- Links the right hip hinge of a leg brace to the bar along the outside of the thigh, and sets two things at fitting: leg spread, in 10° steps, and thigh length, over 80 mm in 20 mm steps.
- Datum: the spread axis, which runs fore and aft, where the two halves of the joint meet. X outward, Y up, Z to the rear.
- Hinge half, behind the datum: 10 mm radius, 36 radial face teeth with 90° grooves, tapped M6. An M6 × 20 screw comes from the front and needs 10 mm of thread there.
- Thigh bar: 20 mm wide, outer face at X −6.4. At the shortest setting two 7.92 mm sleeves stand at Y −52 and −72, and rivet heads, 7 mm across and 2.4 mm high, at Y −92, −112 and −152.
- Load: a fore-and-aft force at the hip axis, 33 mm above the datum, of 270 N at the shortest setting and 213 N at the longest.
- 20 a year.

Two settings at right angles meet in one piece: teeth that face the rear, and a flat tail along the thigh. Milling on edge from 7075-T6 flat bar makes both without a weld.

The knuckle has a 10 mm radius and is 10 mm thick in front of the teeth, which leaves the M6 screw its 10 mm of thread. Its 36 teeth give the 10° steps. The hole is 6.6 mm.

The tail is 20 × 4.76 mm and lies flat on the thigh bar. Six 8.3 mm holes at 20 mm pitch give five lengths with two sleeves. The rivet heads share that pitch, so they sink into free holes or clear the tail's end at every setting.

At the longest setting the upper sleeve is 165 mm below the hip axis: 213 N × 165 mm = 35 N·m. Across an 8.3 mm hole that is about 120 MPa, well below yield. Blends of 20 mm radius lead from tail to knuckle.

The part in build123d (millimetres):

```python
"""Right upper thigh bar."""

import functools
import math
from build123d import *

sin, cos, tan = (lambda a, f=f: f(math.radians(a)) for f in (math.sin, math.cos, math.tan))
HANGING = (Align.CENTER, Align.CENTER, Align.MAX)
HIP_Z = 805
BAR_W = 20
BAR_T = 4.76
HIP_X = 187
UPPER_X = 194
KNUCKLE_DROP, KNUCKLE_OUT, KNUCKLE_R, KNUCKLE_ROOM, KNUCKLE_TAPER, M6_CLEAR = 33, 11, 10, 14.2, 26, 6.6
SERRATIONS, SERRATION_CREST, SERRATION_SPAN = 36, 0.3, (2, KNUCKLE_R + 0.8)  # face teeth set the leg's spread in steps of 10 degrees
SERRATION_SLOPE = tan(90 / SERRATIONS)
LENGTH_PITCH, SLEEVE_HOLE = 20, 8.3
CUFF_Z = 665
THIGH_HOLES = [55 - k * LENGTH_PITCH for k in range(6)]  # of the upper bar, from the cuff's middle: they set the thigh from 295 to 375, and clear the rivets' heads


def serration_places(turn=0):
    return [Rot(0, 0, 360 * (k + turn) / SERRATIONS) for k in range(SERRATIONS)]


def serration(turn=0):
    """The 90 degree grooves of face teeth that look along +Z; roots and crests run toward the origin."""
    start, end = (Vector(r, 0, -r * SERRATION_SLOPE) for r in SERRATION_SPAN)
    with BuildPart() as groove:
        with BuildSketch(Plane(start, (0, 1, 0), end - start)):
            Polygon((0, 0), (1, 1), (-1, 1), align=None)
        extrude(amount=(end - start).length)
    return [at * groove.part for at in serration_places(turn)]


UPPER_BAR_X = UPPER_X - HIP_X - KNUCKLE_OUT
UPPER_BAR_HOLES = [Pos(UPPER_BAR_X + BAR_T / 2, CUFF_Z + z - HIP_Z + KNUCKLE_DROP) * Rot(0, 90, 0) for z in THIGH_HOLES]


def upper_bar_outline():
    with BuildSketch() as outline:
        with Locations((UPPER_BAR_X, -KNUCKLE_TAPER)):
            Rectangle(BAR_T, BAR_W / 2 - UPPER_BAR_HOLES[-1].position.Y - KNUCKLE_TAPER, align=(Align.CENTER, Align.MAX))
        feet = [Vector(UPPER_BAR_X + k * BAR_T / 2, -KNUCKLE_TAPER) for k in (-1, 1)]
        touch = [foot.normalized().rotate(Axis.Z, k * math.degrees(math.acos(KNUCKLE_R / foot.length))) * KNUCKLE_R for k, foot in zip((-1, 1), feet)]
        with BuildLine():
            Polyline(touch[0], *feet, touch[1])
            ThreePointArc(touch[1], (0, KNUCKLE_R), touch[0])
        make_face()
        fillet(outline.vertices().group_by(Axis.Y)[1], 20)
        fillet(outline.vertices().group_by(Axis.Y)[0], 1.5)
    return outline.sketch


@functools.cache
def make_left_upper_thigh_bar():
    """The front half of the knuckle, in its plane, with a tail that is bolted along the lower bar."""
    with BuildPart() as bar:
        extrude(upper_bar_outline(), BAR_W / 2, both=True)
        with Locations((0, 0, -SERRATION_CREST)):
            Cylinder(KNUCKLE_ROOM, BAR_W, align=HANGING, mode=Mode.SUBTRACT)
        Hole(M6_CLEAR / 2)
        add([Rot(180, 0, 0) * groove for groove in serration(0.5)], mode=Mode.SUBTRACT)
        with Locations(*UPPER_BAR_HOLES):
            Hole(SLEEVE_HOLE / 2)
    return bar.part


piece = make_left_upper_thigh_bar()
plane = Plane.XY

with BuildPart() as part:
    add(piece)
    mirror(about=plane, mode=Mode.REPLACE)

result = part.part
```
